A servo motor's shaft carries, measured rearward from the mounting face: a plain 19 k6 end reaching 35 mm forward, with a hub shoulder at 0; a seal lip for 20 mm at 1.5 to 6.5 mm; a 20 mm bearing at 10 to 24 mm; a rotor core with end discs, 22 mm bore, at 36 to 104 mm; a brake hub, 20 mm bore with a 6 mm key, at 121 to 139 mm, which slides for adjustment; a 15 mm bearing at 162 to 173 mm, held by a circlip; and an encoder's 6 mm blind bore at 182 to 190 mm, drawn up by an M3 screw. It takes 620 N sideways at the middle of its end, 120 N axially, 9.9 Nm peak and 7 Nm from the brake, and the front hubs use an M6 centre thread; 10,000 a year.

Every seat is round and on one axis, so the shaft is turned from C45 bar and ground between its centre holes. The steel can be hardened where the seal runs. Straight tapped holes would give the grinding centres only a thread's edge to run on, so both holes open in 60-degree seats. The M6 hole's is 9.6 mm across. The M3 hole's is kept to 4.2 mm, which leaves the encoder a ring 0.6 mm wide to seat on. Behind the seats, 12.9 mm of the M6 thread and 6 mm of the M3 thread remain.

A 26 mm collar at 24 to 36 mm divides it. The front bearing stops against one side, the core against the other, and diameters fall from there to both ends, so each piece passes the seats before its own. The core's seat is knurled to 22.08 mm for a press fit in a punched bore. The brake's seat is 19.99 mm, so the hub slides on its key.

Bending is greatest at the front bearing, 620 N x 34.5 mm = 21 Nm. In the 19.6 mm relief under its rear edge 20.6 Nm is left, which gives 28 MPa, little for C45. The hub shoulder is 19.6 mm across and runs on as a 15-degree cone, which leads bearing and seal on.

The model, in build123d:

```python
"""Shaft."""

import math
from build123d import *

LEAD_IN, DRILL_POINT, CENTRE_POINT = 0.5, 140, 60
PITCH = {2.5: 0.45, 3: 0.5, 4: 0.7, 6: 1, 23: 1}
DISH_FLOOR = 1.5
SEAL_W = 5
SEAL_WALL = 1.5
SEAL_END = DISH_FLOOR + SEAL_W
SPRING_SEAT, SPRING_ROOM = SEAL_END + SEAL_WALL, 2
STACK_START = 40
STACK = 60
STACK_END = STACK_START + STACK
CORE_BORE = 22
CORE_PRESS = 0.08
DISC_T = 4
FRONT_BEARING, REAR_BEARING = (20, 47, 14, 28.6), (15, 35, 11, 21.4)
FRONT_BEARING_Z, REAR_BEARING_Z = SPRING_SEAT + SPRING_ROOM, 162
FRONT_BEARING_END, REAR_BEARING_END = FRONT_BEARING_Z + FRONT_BEARING[2], REAR_BEARING_Z + REAR_BEARING[2]
BEARING_PRESS = 0.01
SHAFT_GROOVE = (14.3, 1.1)  # DIN 471 15 x 1
SHAFT_D, SHAFT_OUT = 19, 35
END_THREAD, END_HOLE, END_SEAT = 16, 19, 9.6  # M6 centre hole
SHOULDER_D, SEAL_LEAD_IN = 19.6, 15  # a hub seats here, level with the mounting face (IEC 60072-1); the lead-in for bearing and seal follows
COLLAR_D, COLLAR_END = 26, STACK_START - DISC_T
CORE_SEAT_END, WAIST_D = STACK_END + DISC_T + 2, 21.8
HUB_SEAT_D = 20
HUB_Z = 121
HUB_PLAY = 0.01
HUB_SHOULDER, HUB_SEAT_END = HUB_Z - 0.5, 147
NECK_D, STEP_Z, STEP_D = 19, 176.5, 10
STUB_D, STUB_Z, STUB_END, STUB_THREAD, STUB_HOLE = 6, 181.5, 190, 7, 8.5
STUB_SEAT = 4.2  # small, so that the encoder keeps a ring to seat on
RELIEF_W, RELIEF_DEPTH = 1.5, 0.2
KEY_W, KEY_L, KEY_DEPTH, KEY_Z = 6, 22, 3.5, 133.5  # DIN 6885 A 6 x 6 x 22 weighs what the hub's keyway lacks


def tan(degrees):
    return math.tan(math.radians(degrees))


def level(z):
    return Plane.XY.offset(z)


def chamfered(corners):
    """Corners (a, b), or (a, b, chamfer), as plain points."""
    points = []
    for k, (a, b, *cut) in enumerate(corners):
        if not cut:
            points.append((a, b))
            continue
        for other in (corners[k - 1], corners[(k + 1) % len(corners)]):
            share = cut[0] / math.dist((a, b), other[:2])
            points.append((a + (other[0] - a) * share, b + (other[1] - b) * share))
    return points


def chamfered_d(corners):
    """Corners (diameter, z, chamfer) as plain points (diameter, z)."""
    return [(2 * r, z) for r, z in chamfered([(d / 2, *rest) for d, *rest in corners])]


def half_section(corners, plane=Plane.XZ):
    """A sketch to revolve, from corners (diameter, z) or (diameter, z, chamfer)."""
    with BuildSketch(plane) as sketch:
        with BuildLine():
            Polyline([(d / 2, z) for d, z in chamfered_d(corners)], close=True)
        make_face()
    return sketch.sketch


def blind_hole(d, depth, core, core_depth):
    """A tapped or reamed hole from z = 0 downward, over its drilled core."""
    with BuildPart() as hole:
        revolve(half_section([(0, 0), (d, 0), (d, -depth), (core, -depth), (core, -core_depth), (0, -core_depth - core / 2 / tan(DRILL_POINT / 2))]), Axis.Z)
    return hole.part


def tapped(d, depth, core_depth):
    return blind_hole(d, depth, d - PITCH[d], core_depth)


def centre_seat(d):
    """The cone from z = 0 downward that a grinding centre runs in."""
    with BuildPart() as seat:
        revolve(half_section([(0, 0), (d, 0), (0, -d / 2 / tan(CENTRE_POINT / 2))]), Axis.Z)
    return seat.part


SHAFT_SEATS = [(SHAFT_D + 0.01, -SHAFT_OUT, 0), (FRONT_BEARING[0] + BEARING_PRESS, 0, FRONT_BEARING_END),
               (HUB_SEAT_D - HUB_PLAY, HUB_SHOULDER, HUB_SEAT_END), (REAR_BEARING[0] + BEARING_PRESS, REAR_BEARING_Z, STEP_Z), (STUB_D - 0.01, STUB_Z, STUB_END)]
CORE_SEAT = (CORE_BORE + CORE_PRESS, COLLAR_END, CORE_SEAT_END)
SHAFT_GROOVES = [*[(round(d - 2 * RELIEF_DEPTH, 1), end - RELIEF_W, RELIEF_W) for d, _, end in SHAFT_SEATS[:2]],
                 *[(round(d - 2 * RELIEF_DEPTH, 1), start, RELIEF_W) for d, start, _ in (CORE_SEAT, *SHAFT_SEATS[2:])], (SHAFT_GROOVE[0], REAR_BEARING_END, SHAFT_GROOVE[1])]


def shaft_outline(stock=0):
    """The shaft from its front face to its rear face, with so much on the diameter of each ground seat."""
    core, (end, front, hub, rear, stub) = CORE_SEAT, [(d + stock, start, stop) for d, start, stop in SHAFT_SEATS]
    lead_in = [(d, (d - SHOULDER_D) / 2 / tan(SEAL_LEAD_IN)) for d in (end[0], front[0])]
    return [(0, -SHAFT_OUT), (end[0], end[1], LEAD_IN + stock / 2), *lead_in, (front[0], front[2]),
            (COLLAR_D, FRONT_BEARING_END, 0.3), (COLLAR_D, COLLAR_END, 0.3), (core[0], core[1]), (core[0], core[2] - 1), (WAIST_D, core[2] - 0.5), (WAIST_D, HUB_SHOULDER),
            (hub[0], hub[1]), (hub[0], hub[2] - 1 - 2 * stock), (NECK_D, hub[2] + 1), (NECK_D, REAR_BEARING_Z, 0.3), (rear[0], rear[1]), (rear[0], rear[2], LEAD_IN + stock / 2),
            (STEP_D, STEP_Z), (STEP_D, STUB_Z, 0.3), (stub[0], stub[1]), (stub[0], stub[2], 0.3 + stock / 2), (0, STUB_END)]


with BuildPart() as shaft:
    revolve(half_section(shaft_outline()), Axis.Z)
    for d, z, width in SHAFT_GROOVES:
        revolve(half_section([(d, z), (d + 3, z), (d + 3, z + width), (d, z + width)]), Axis.Z, mode=Mode.SUBTRACT)
    with BuildSketch(Plane((0, HUB_SEAT_D / 2 - KEY_DEPTH, KEY_Z), (0, 0, 1), (0, 1, 0))):
        SlotOverall(KEY_L, KEY_W)
    extrude(amount=KEY_W, mode=Mode.SUBTRACT)
    with Locations(Plane((0, 0, -SHAFT_OUT), (1, 0, 0), (0, 0, -1))):
        add(tapped(6, END_THREAD, END_HOLE), mode=Mode.SUBTRACT)
        add(centre_seat(END_SEAT), mode=Mode.SUBTRACT)
    with Locations(level(STUB_END)):
        add(tapped(3, STUB_THREAD, STUB_HOLE), mode=Mode.SUBTRACT)
        add(centre_seat(STUB_SEAT), mode=Mode.SUBTRACT)

result = shaft.part
```
